Mains-fed LEDs sit at the bottom of a metal reflector in a floodlight. Design the piece that fills the gap between them: it must keep the reflector off live copper and pass the light on.

Measure up from the LED board's face, centred on the LEDs. There are 4 × 3 LEDs, each 2.8 × 3.5 mm, at 6.8 mm pitch across and 5.8 mm down. The reflector's lower edge lies at 3.0 to 3.4 mm, with a hole of 32.8 × 23 mm. Its back stays level out to x = ±17.3 mm and from there slopes up at 18° to each side.

Two M3 pan-head screws at x = ±26 mm hold the board to its heat sink and can hold this piece as well; their heads are 5.6 mm across and 2.4 mm high. The material must not feed a fire. Quantity: 100,000 a year.

Insulation, fire safety and reflected light settle the material: white polycarbonate, V0 grade, injection moulded with the parting at the foot.

The body stands 3.8 mm high, so it covers the reflector's whole edge and rises 0.4 mm past it. At the top it measures 32.2 × 22.4 mm, which leaves 0.3 mm a side in the reflector's hole.

Inside, the opening widens from 27 × 17.4 mm at the board to 30.2 × 20.4 mm at the top. That clears the LEDs by more than 1 mm, and the sloping white walls throw stray light forward.

Two ears, 8 mm wide and 1.8 mm thick, take the board's own screws, so no extra fixings are needed. With ears this thin the screw heads end 4.2 mm above the board, at least 0.7 mm below the reflector's sloping back.

The part in CadQuery (millimetres):

```python
"""LED surround. z points up from the LED board, whose face lies at z = -19.4; z = 0 is the floodlight's front face."""

import cadquery as cq

DRAFT_PLASTIC = 1.5
M3_CLEAR = 3.4
FLOOR_Z = -20.5
FIN_PITCH = 6.5
BOARD_SCREWS = [(-4 * FIN_PITCH, 0), (4 * FIN_PITCH, 0)]
SURROUND_W, SURROUND_H, SURROUND_R, SURROUND_TOP, EAR_T = 32.2, 22.4, 3, -15.6, 1.8
FIELD_W, FIELD_H = 27, 17.4
LED_BOARD_T = 0.8
THERMAL_T = 0.3
LED_Z = FLOOR_Z + THERMAL_T + LED_BOARD_T


def rounded(w, h, r):
    """A rounded rectangle."""
    return cq.Sketch().rect(w, h).vertices().fillet(r)


def slab(w, h, r, z0, z1, draft=0):
    """A rounded rectangle that narrows by its draft from z0 to z1."""
    return (
        cq.Workplane("XY", origin=(0, 0, z0))
        .placeSketch(rounded(w, h, r))
        .extrude(z1 - z0, taper=draft)
    )


foot = LED_Z
body = slab(SURROUND_W + 0.2, SURROUND_H + 0.2, SURROUND_R + 0.1, foot, SURROUND_TOP, DRAFT_PLASTIC)
ears = slab(2 * BOARD_SCREWS[1][0] + 8, 8, 3.9, foot, foot + EAR_T, DRAFT_PLASTIC)

opening = (
    cq.Workplane("XY", origin=(0, 0, foot))
    .placeSketch(
        rounded(FIELD_W, FIELD_H, 0.8),
        rounded(SURROUND_W - 2, SURROUND_H - 2, SURROUND_R - 1).moved(
            cq.Location(cq.Vector(0, 0, SURROUND_TOP - foot))
        ),
    )
    .loft(ruled=True)
)

screw_holes = (
    cq.Workplane("XY", origin=(0, 0, foot))
    .pushPoints(BOARD_SCREWS)
    .circle(M3_CLEAR / 2)
    .extrude(EAR_T)
)

result = body.union(ears).cut(opening).cut(screw_holes)
```
